A hand-driven burette needs a catch that ends the piston rod's upward stroke and, when drawn 4 mm to the rear, lets the rod be wound out for cleaning.
- Datum: rod axis; y runs to the rear.
- Sleeve: outside radius 19.85. Its slot is 2.1 high, closed above by the gear frame except within x ±6.15 from y -5.8 to 6, x ±7.35 from y -3 to 1, and x 10 to 16.9 from y 3.5 to 10.5, with a track each side from x 5.6 to 10.1. Side pockets reach x 12.1 from y 4 to 11, and x 11 ahead of y -10 and from y -8.6 to -5.9.
- Rod: 12 wide. Its lower lugs, 16 wide from y -4.5 to 4, arrive from below. Its upper lugs, 14.4 wide from y -2.7 to 0.2, must pass only when the catch is drawn.
- Housing wall: 28 behind the axis.
- Load: 1 N m at the handwheels becomes 366 N up the rod.
- Must stay put at both ends of its travel, work without tools and not get lost.
- 10,000 a year.

The catch has to stop 366 N yet slide by finger, so I make it a flat fork, 1.9 mm thick, in the 2.1 mm slot. The gear frame backs most of it, so the lugs mainly squeeze it.

- **Prongs:** they stand 12.8 mm apart, 0.4 mm clear of the rod on each side. Each covers 1.6 × 7.2 mm of a lower lug, less 0.95 × 4 mm at the frame's opening: 183/7.7 = 24 MPa. Drawn back 4 mm, they start at y 0.8, behind the upper lugs.
- **Bow:** a half ring round the sleeve joins the prongs and gives the finger something to pull.
- **Square lugs:** 3 mm long in 7 mm pockets, they set the 4 mm travel and keep the slide captive.
- **Sprung fingers:** each prong ends in a 1.4 mm finger with a barb that clicks into a pocket at either end. Passing the land bends it 0.5 mm, a strain of 1.5 × 1.4 × 0.5/7² = 2 %.

Acetal suits the springing and the sliding. The outline is the same through its thickness, so it is injection moulded flat.

The part in OpenSCAD (millimetres):

```openscad
// Locking slide. A fork between the rod's lugs, with a bow round the sleeve. Its barbs click in at both ends of its travel, and its square lugs keep it captive.

$fn = 192;

STROKE = 63;
FLOOR = 20;
PISTON_H = 7;
ROD_H = FLOOR + PISTON_H;
ROD_W = 12;
ROD_LUG = 6.5;
CATCH_FRONT = -2.7;
SLIDE_H = ROD_H + ROD_LUG + STROKE;
FRAME_H = 98.5;
FORK = 10;
FORK_CATCH = -10;
FORK_BARB = 0.6;
FORK_LUG = [4, 7];
FINGER_T = 1.4;
FINGER_ROOT = CATCH_FRONT - 1.2;  // the fork ends in two sprung fingers

inner = ROD_W / 2 + 0.4;
tip = FORK_CATCH - 3;
barb = FORK + FORK_BARB;

module bow() {
    intersection() {
        difference() {
            circle(22.4);
            circle(19.95);
        }
        translate([-25, 0]) square([50, 30]);
    }
}

module prong() {
    polygon([
        [inner, 20.5],
        [inner, CATCH_FRONT - 0.5],
        [FORK - FINGER_T - 0.5, CATCH_FRONT - 0.5],
        [FORK - FINGER_T, FINGER_ROOT + 0.1],
        [FORK - FINGER_T, tip],
        [FORK, tip],
        [FORK, FORK_CATCH - 2.4],
        [barb, FORK_CATCH - 1.2],
        [barb, FORK_CATCH - 0.35],
        [FORK, FORK_CATCH],
        [FORK, FORK_LUG[0]],
        [FORK + 2, FORK_LUG[0]],
        [FORK + 2, FORK_LUG[1]],
        [FORK, FORK_LUG[1]],
        [FORK, 19]
    ]);
}

linear_extrude(FRAME_H - SLIDE_H - 0.1) {
    bow();
    prong();
    mirror([1, 0]) prong();
}
```
